- A plate under a press's ram that decides whether the upper die's outer frame moves with the ram or stays behind.
- Datum: the ram's axis, x away from the centre column. It swivels on a boss 29.85 mm across, in a gap 5.65 mm high between the ram's bar and a plug.
- Two 6 mm pins on the outer frame point up at x = ±31.5. At one end of the swivel they must pass through; at the other they must meet the plate.
- The centre column, 16 mm across, is at x = -60. A 10 mm post travels round it on a 15 mm radius and stops at either side: at y = +15 when the pins must pass through, at y = -15 when they must meet the plate. Its travel must work the plate and leave it trapped.
- Another 16 mm column is at x = +60.
- Loads: about 125 N from each pin; 2 kN squeezed through the plate if the dies are shut empty.
- Yearly number: 1,500.

The post does the switching, so the plate is a fork that reaches 67 mm from the ram's axis, round both column and post. Its slot is 28.4 mm wide. At each stop the post pushes one prong until the plate has swivelled 5.5°, and the other prong then has only 0.4° left before it meets the column.

The full 11° moves the two 7 mm holes by 2 × 31.5 × sin 5.5° = 6.0 mm. That puts the pins either in the holes or almost wholly on solid plate.

It is laser cut from C45, with holes and fork milled. Both faces are ground to 5.5 mm, because the plate passes on the frame's load and must still turn in its 5.65 mm gap. Chrome follows.

At 41 mm wide, 5.5 mm of steel is left beside the 30 mm bore. The fork's root has 6 mm corners. The tail ends at 45 mm, clear of the other column.

The part in OpenSCAD (millimetres):

```openscad
// Shifter cage. The post swings its fork, so that the mode pins meet solid plate or pass through.

$fn = 96;
eps = 0.01;

DIE_X = 60;  // ram's axis to each column
POST_D = 10;
POST_Y = 15;
BOSS_D = 30;
CAGE_T = 5.5;
CAGE_W = 41;
CAGE_TAIL = 45;
CAGE_FORK = 67;
CAGE_R = 3;
FORK_ROOT = 38.5;
FORK_R = 6;
CAGE_HOLE = 7;
SKEW = 5.5;  // the cage swivels SKEW each way
MODE_X = 31.5;
FORK_W = 2 * (POST_Y * cos(SKEW) - DIE_X * sin(SKEW)) + POST_D;

// corners as [x, y, radius]
PRONG = [
    [CAGE_TAIL, CAGE_W / 2, CAGE_R],
    [-CAGE_FORK, CAGE_W / 2, CAGE_R],
    [-CAGE_FORK, FORK_W / 2, 1],
    [-FORK_ROOT, FORK_W / 2, FORK_R]
];
CAGE_OUTLINE = concat(
    PRONG,
    [for (i = [len(PRONG) - 1 : -1 : 0]) [PRONG[i].x, -PRONG[i].y, PRONG[i].z]]
);

function xy(p) = [p.x, p.y];
function unit(v) = v / norm(v);

// Polygon with square corners, each rounded to its own radius
module rounded_outline(corners) {
    n = len(corners);
    steps = $fn / 4;
    polygon([
        for (i = [0 : n - 1])
            let (
                p = xy(corners[i]),
                r = corners[i].z,
                u = unit(xy(corners[(i + n - 1) % n]) - p),
                v = unit(xy(corners[(i + 1) % n]) - p),
                centre = p + r * (u + v)
            )
            for (k = [0 : steps])
                let (a = 90 * k / steps)
                centre - r * (v * cos(a) + u * sin(a))
    ]);
}

module hole(d) {
    translate([0, 0, -eps])
        cylinder(h = CAGE_T + 2 * eps, d = d);
}

module cage() {
    difference() {
        linear_extrude(height = CAGE_T)
            rounded_outline(CAGE_OUTLINE);

        hole(BOSS_D);
        for (a = [0, 180])
            rotate([0, 0, SKEW + a])
                translate([MODE_X, 0, 0])
                    hole(CAGE_HOLE);
    }
}

cage();
```
